This part carries all the pipework of a vacuum chamber and is the only way for air in or out.

It passes through a 6 mm mild steel wall with a 22.5 mm hole. Measured outward from the wall's outer face, a pipe cross has its port face at 29 mm. The port is Rp1/2 with a countersunk mouth, and a male taper end goes 12 mm into it once wrenched tight. The pipework weighs about 0.8 kg, centred some 75 mm out.

The joint to the wall is permanent and must be airtight, with access from inside and outside. The box is painted after that joint is made. Venting needs a clear way of at least 12 mm diameter. Inside is down to 10 mbar, outside is room air at 5 to 40 °C. Quantity: 200 a year.

The wall is mild steel and the joint is permanent, so I weld the stub and turn it from S235 bar. Thread, foot and bore come from one chucking.

A 22 mm spigot, 10 mm long, passes through the 6 mm wall and stands 4 mm proud inside, enough for a 3 mm fillet. Outside, a 29 mm foot squares the stub on the wall and gives its 2 mm rim to the second weld. The foot then tapers to a 24 mm body.

The R1/2 end is 16 mm long and starts 25 mm from the wall. With 12 mm in the port, its tip is at 41 mm and 4 mm stays free before the shoulder, so the taper tightens before anything bottoms. The distance also keeps the thread away from the weld. It is masked during painting.

The 14 mm bore gives more than the 12 mm asked and leaves a 4 mm wall at the spigot.

CAD program (OpenSCAD, mm):

```openscad
// Port stub.

$fn = 96;

PIPE_D = 20.955;
PIPE_L = 16;
PIPE_LEAD = 1.3;
TAPER = 1 / 16;
HAND_TIGHT = 8.2;
BORE = 14;
// the foot squares the stub on the wall, and its rim is welded all round
STUB_D = 24;
STUB_L = 25;
FOOT_D = 29;
FOOT_H = 4.5;
FOOT_RIM = 2;
// the spigot goes through the wall, and is welded inside too
SPIGOT_D = 22;
SPIGOT_L = 10;
STUB_END = STUB_L + PIPE_L;

// Crest radius of an R1/2 thread, so far from its tip.
function taper_r(length) = (PIPE_D + (length - HAND_TIGHT) * TAPER) / 2;

// Corners of a male R1/2 end, from its shoulder to its chamfered tip.
function pipe_end(shoulder) =
    let (tip = shoulder + PIPE_L)
    [
        [taper_r(PIPE_L), shoulder],
        [taper_r(PIPE_LEAD), tip - PIPE_LEAD],
        [taper_r(PIPE_LEAD) - PIPE_LEAD, tip]
    ];

module stub() {
    rotate_extrude()
        polygon([
            [BORE / 2, -SPIGOT_L],
            [SPIGOT_D / 2, -SPIGOT_L],
            [SPIGOT_D / 2, 0],
            [FOOT_D / 2, 0],
            [FOOT_D / 2, FOOT_RIM],
            [STUB_D / 2, FOOT_H],
            [STUB_D / 2, STUB_L],
            each pipe_end(STUB_L),
            [BORE / 2, STUB_END]
        ]);
}

stub();
```
